Inside a rover wheel's nylon band (bore radius 181.5 mm, wall 6, width 116), a conductor must hold one row of three ground studs and join them electrically. From the band's inboard edge, the studs pass through 11 mm holes at 12, 58 and 104 mm, each with an M8 x 1 shank 9.5 long, a 1.3 mm relief and a shoulder that stops at radius 185.3; a contact strip 8 wide is screwed on with an M4 at 20.5, a 9 mm pin is welded to the far end, and an aluminium disc's edge at radius 173 must stay clear. The piece slides in through a window 10 mm high, works in wet, salty soil with 400 N at a stud's tip (radius 200), and 1,280 a year are needed; studs, strip and pin are stainless 316, and a second metal would add a voltage of its own.

The stud's preload and the signal should both go through metal, so the bar has to meet the stud's shoulder inside the nylon hole. Three collars, 10.8 mm across and 4 high, stand up into the 11 mm holes for that. They also locate the bar and lengthen the thread: about 7.6 mm engages, nearly one diameter, and strips only near 0.5 x π x 8 x 7.6 x 310 = 30 kN, a little less for the collar's thin wall.

Between the collars 5 mm of thickness is enough. It keeps the bar 3.3 mm from the disc, and at 9 mm overall it passes the 10 mm window. The width is 10 mm, growing to 15 round each thread.

The blank is laser-cut from plate of the studs' own alloy, 316, then milled down round the collars, drilled and tapped in one set-up. A 0.3 mm radius eases each collar's root, where the stud's 400 N bends it with 400 x 18.7 mm = 7.5 N m.

The model, in CadQuery:

```python
"""Stud bar. x runs outboard along the axle; z = 0 is the side away from the band.

x = 0 is the disc's inboard face, so the band's inboard edge is at x = -36.
DISC_AT, BAND_FROM, BAND_TO, STUD_ROWS and HOOP_AT are distances from the middle of the rover."""

import cadquery as cq

DISC_AT = 462
BAND_FROM = 426
BAND_TO = 542
BAR_WIDTH = 10
BAR_BOSS = 15
BAR_THICK = 5
BAR_COLLAR, BAR_COLLAR_HEIGHT, BAR_COLLAR_EDGE = 10.8, 4, 0.3  # tapped collars, which stand in the band's holes
STUD_ROWS = (438, 484, 530)
STUD_THREAD = 8
HOOP_AT = 446.5

BAND_LOW, BAND_HIGH = BAND_FROM - DISC_AT, BAND_TO - DISC_AT
BAR_SEATS = [(row - DISC_AT, 0) for row in STUD_ROWS]

bar = (
    cq.Workplane("XY")
    .center((BAND_LOW + BAND_HIGH) / 2, 0)
    .rect(BAND_HIGH - BAND_LOW, BAR_WIDTH)
    .extrude(BAR_THICK)
    .union(cq.Workplane("XY").pushPoints(BAR_SEATS).circle(BAR_BOSS / 2).extrude(BAR_THICK))
    .edges("|Z")
    .filter(lambda e: BAND_LOW + 1 < e.Center().x < BAND_HIGH - 1)
    .fillet(8)
)

collars = (
    cq.Workplane("XY", origin=(0, 0, BAR_THICK))
    .pushPoints(BAR_SEATS)
    .circle(BAR_COLLAR / 2)
    .extrude(BAR_COLLAR_HEIGHT)
)
bar = (
    bar.union(collars)
    .edges("%CIRCLE")
    .filter(lambda e: e.IsClosed() and abs(e.Center().z - BAR_THICK) < 0.01)
    .fillet(BAR_COLLAR_EDGE)
    .faces(">Z")
    .edges()
    .chamfer(BAR_COLLAR_EDGE)
)

result = (
    bar.faces(">Z")
    .workplane(origin=(0, 0, 0))
    .pushPoints(BAR_SEATS)
    .hole(STUD_THREAD)
    .pushPoints([(HOOP_AT - DISC_AT, 0)])
    .hole(4)
)
```
